Through this window the operator watches a wafer rotor, and round it sits the inflatable seal that locks the door in the bowl's 285 mm mouth. Its front lies on the back of a door with a 196 mm opening and M4 screw slots on a 192 mm square; from the centre of that face, the hinge axis runs 155.5 mm to the right and 9.5 mm in front, the bowl's rim is level, and the rotor starts 43 mm behind. The seal has a 250 mm bore, is 10 mm wide, lies centred 18 mm behind the face and presses with 1.4 bar; its gas leaves the door by a 3 mm hole 92 mm right and 74 mm down and enters a 4.4 mm rubber nipple that points 5 mm inward on the same radius, and 200 windows a year must stand water, 60 °C and dilute peroxide.

It must be clear, hold a seal and swing into a round mouth. A disc turned from acrylic and polished does this without a mould.

The 28 mm thickness is a 13 mm front rim, the 10 mm seal channel and a 5 mm rear lip, and it leaves 15 mm to the rotor. The seal pushes the lip backward: 0.14 × 14.5² / 2 = 14.7 N·mm per mm of its root, or 3.5 MPa in 5 mm of acrylic.

The front rim is 281 mm across, the lip only 279 mm. As the door swings, the lip's far edge then clears the mouth by about 1 mm; at 281 mm it would have almost nothing.

The screw holes are 10 mm deep and end 3 mm before the channel. Gas enters through an O-ring recess 1.15 mm deep, which squeezes a 1.5 mm ring by 23 %. A radial 4 mm hole takes it on to the channel and grips the seal's nipple.

The model, in build123d:

```python
"""Window. Enters the bowl's mouth."""

from build123d import *

DOOR_T = 19
WINDOW_SCREW_PITCH = 192
WINDOW_D, WINDOW_LIP_D, WINDOW_T, WINDOW_LEAD_IN, WINDOW_HOLE_DEPTH, CHANNEL_EDGE_R = 281, 279, 28, 2, 10, 0.5
SEAL_ROOT_D = 250
SEAL_SPAN = (32, 42)
SEAL_FEED = 4
GAS_V = -74
GAS_U = 92
GAS_WAY = 3
GAS_RING_SEAT = (8, 1.15)


def outline(*points):
    """A closed outline; a third number is the radius of that corner."""
    with BuildSketch() as sketch:
        Polygon(*[p[:2] for p in points], align=None)
        for x, y, radius in (p for p in points if len(p) == 3):
            fillet(sketch.vertices().sort_by_distance((x, y, 0))[0], radius)
    return sketch.sketch


def half_section(*points):
    """(diameter, z) round the section of a turned piece."""
    return Plane.XZ * outline(*[(p[0] / 2, *p[1:]) for p in points])


def axial_section(front, *points):
    """(diameter, depth) round the section of a piece on the rotor's axis, whose origin lies at the depth front."""
    return half_section(*[(p[0], front - p[1], *p[2:]) for p in points])


def drill(at, way, d, depth, pointed=False):
    add(Solid.make_cylinder(d / 2, depth, Plane(at, z_dir=way)), mode=Mode.SUBTRACT)
    if pointed:
        add(Solid.make_cone(d / 2, 0, 0.3 * d, Plane(at, z_dir=way).offset(depth)), mode=Mode.SUBTRACT)


(start, end), back = SEAL_SPAN, DOOR_T + WINDOW_T
with BuildPart() as part:
    revolve(axial_section(DOOR_T, (0, DOOR_T), (WINDOW_D, DOOR_T), (WINDOW_D, start, CHANNEL_EDGE_R), (SEAL_ROOT_D, start), (SEAL_ROOT_D, end), (WINDOW_LIP_D, end, CHANNEL_EDGE_R),
                          (WINDOW_LIP_D, back - WINDOW_LEAD_IN), (WINDOW_LIP_D - 2 * WINDOW_LEAD_IN, back), (0, back)), Axis.Z)
    with GridLocations(WINDOW_SCREW_PITCH, WINDOW_SCREW_PITCH, 2, 2):
        Hole(2, WINDOW_HOLE_DEPTH)
    with Locations((GAS_U, GAS_V)):
        CounterBoreHole(GAS_WAY / 2, GAS_RING_SEAT[0] / 2, GAS_RING_SEAT[1], sum(SEAL_SPAN) / 2 - DOOR_T + 2)
    drill((GAS_U, GAS_V, DOOR_T - sum(SEAL_SPAN) / 2), (GAS_U, GAS_V, 0), SEAL_FEED, 16)

result = part.part
```
